Our robot turns 370° about its base, so its end stop has to move along. A dog on the turning column pushes an upright lever over by 20°, to either side, onto one of two crushable stops. I need that lever.

Measure from its pivot axis, which is level. The pivot carries a dry bush, 40 bore, 44 outside, 30 long; along the axis there are 39.5 mm between collar and washer. The dog's tip passes 232 mm above the pivot, and the part it hangs from 322 mm above. The stops' pads, 50 mm across, meet the lever 215 mm out, on faces 35 mm either side of its centre line.

In the worst crash the stop pushes back with 205 kN while it is crushed flat. The lever then leans 35°, and the dog bears on it 259 mm out. The dog must not slip over the top. 1,500 a year.

In the crash the lever is a beam between pivot and dog, loaded by the stop. The pivot takes 205 × (1 − 215/259) = 35 kN, so the bending moment at the stop is 35 kN × 215 mm = 7.5 kN m.

The pads' faces fix the width at 70 mm. Plate of 38.1 mm fits the room along the pivot and gives a section modulus of 31,100 mm³, so about 240 MPa. Mild steel would yield there; tempered 42CrMo4 has ample reserve.

The ends are round, with their centres 268 mm apart. Upright, the top reaches 303 mm and clears the part above. At 35° it still stands 22 mm higher than the dog's tip. The 44 mm bush bore leaves 13 mm of steel at its sides. The blank is plasma cut, then milled all round so that the struck faces are flat, bored, and blackened.

The part in CadQuery (millimetres):

```python
"""Stop lever, drawn lying down: z is the pivot axis, and x points to the end that stands up."""

import cadquery as cq

LEAD_IN = 1
LEVER_L = 268
LEVER_W = 70
LEVER_T = 38.1
LEVER_BUSH = (40, 44, 30)

lever = (
    cq.Workplane("XY")
    .center(LEVER_L / 2, 0)
    .slot2D(LEVER_L + LEVER_W, LEVER_W)
    .extrude(LEVER_T)
)

# bush seat, finished to size, with a lead-in chamfer
lever = (
    lever.faces(">Z")
    .workplane(origin=(0, 0, 0))
    .hole(LEVER_BUSH[1])
    .faces(">Z")
    .edges(cq.selectors.RadiusNthSelector(0))
    .chamfer(LEAD_IN)
)

result = lever
```
